An optical bench is covered by a light-tight aluminium hood of 1.5 mm sheet, open at the front. Design the wall that closes it. Measure from the hood's left inner face, the bench top, and forward from the wall's inner face.

- Fill an opening 334 mm wide and 161.5 mm high; its upper corners have 1.5 mm radii.
- Join the hood permanently, without light gaps.
- Hold down to two M4 threads in the bench, 44.5 and 274.5 mm across, 9.5 mm forward.
- Take the 23.9 mm spigot of a beam tube at 270.5 mm across, 142 mm up.
- Let cables through a soft seal centred 189.5 mm across, which needs an opening 16 mm wide and 14 mm high at the bench.
- Clear a post that starts 323.5 mm across and 7.5 mm forward.
- Loads are only the tube's weight, the push of a soft foam seal that is squeezed by 1.7 mm against the tube's front end, and handling. Indoors, 15 to 35 C; 1,000 a year.

The wall has to weld to a 1.5 mm aluminium hood, so it is the same 5052 sheet in the same thickness, laser-cut and folded. Welding along the sides and top closes the light gaps. Matt black paint follows the welding, so the heat cannot burn it.

The lower edge folds forward into a 15 mm foot that lies on the bench. Its two 5.5 mm holes leave 0.75 mm round an M4 screw for the scatter of a welded hood. The foot is interrupted at the cable opening, which runs down to the bench so that wires can be laid in before the hood comes down.

At the right end the foot is cut back to 6.5 mm, which leaves 1 mm to the post. The upper corners carry the hood's 1.5 mm inner radius, so the weld has no wedge to fill. The beam tube gets a 24.2 mm hole, with 0.15 mm all round for adhesive.

CAD program (CadQuery, mm):

```python
"""Hood front. The origin lies 144.5 mm right of the hood's left inner face and 36 mm below the bench top."""

import cadquery as cq

HALF = 210
BASE_TOP = 36
HOOD, HOOD_TOP, HOOD_T, HOOD_FOOT = (-146, 191, 530, 680), 199, 1.5, 15
HOOD_SCREWS = [(x, y) for y in (HOOD[2] - 8, HOOD[3] + 8) for x in (-100, 130)]
FEED_X = 45
FEED_W = 16
FEED_H = 14
FOCAL = 180
SLIT_X = 72
MIDDLE_Z = 120
STAGE = 30
OFFSET = 25
BEAM_X = SLIT_X + 0.3 * FOCAL
STAGE_Z = (MIDDLE_Z - STAGE, MIDDLE_Z + STAGE)
EXIT_Z = STAGE_Z[1] + OFFSET
BEAM_Z = EXIT_Z + 3
TUBE_BORE = 24.2
POST_X = 179


def hood_wall():
    """A wall on its foot flange: x across, y up, z outward from its inner face."""
    t = HOOD_T
    x0, x1 = HOOD[0] + t, HOOD[1] - t
    low, top = BASE_TOP + 2 * t, HOOD_TOP - t
    wall = (
        cq.Workplane("YZ", origin=(x0, 0, 0))
        .moveTo(BASE_TOP, HOOD_FOOT)
        .lineTo(BASE_TOP, 2 * t)
        .tangentArcPoint((low, 0), relative=False)
        .lineTo(top, 0)
        .lineTo(top, t)
        .lineTo(low, t)
        .tangentArcPoint((BASE_TOP + t, 2 * t), relative=False)
        .lineTo(BASE_TOP + t, HOOD_FOOT)
        .close()
        .extrude(x1 - x0)
        .edges("|Z and >Y")
        .fillet(t)
    )
    screws = (
        cq.Workplane("XZ", origin=(0, BASE_TOP, 0))
        .pushPoints([(x, HOOD[2] + t - y) for x, y in HOOD_SCREWS[:2]])
        .circle(5.5 / 2)
        .extrude(-t)
    )
    return wall.cut(screws)


feed = (
    cq.Workplane("XY")
    .box(FEED_W, BASE_TOP + FEED_H, HOOD_FOOT, centered=(True, False, False))
    .edges("|Z")
    .fillet(3)
    .translate((FEED_X, 0, 0))
)
tube = cq.Workplane("XY").moveTo(BEAM_X, BEAM_Z).circle(TUBE_BORE / 2).extrude(HOOD_T)
# clears the latch post
post = (
    cq.Workplane("XY")
    .box(HALF - POST_X + 2, HOOD_TOP, HOOD_FOOT - 6.5, centered=False)
    .translate((POST_X - 2, 0, 6.5))
)

result = hood_wall().cut(feed).cut(tube).cut(post)
```
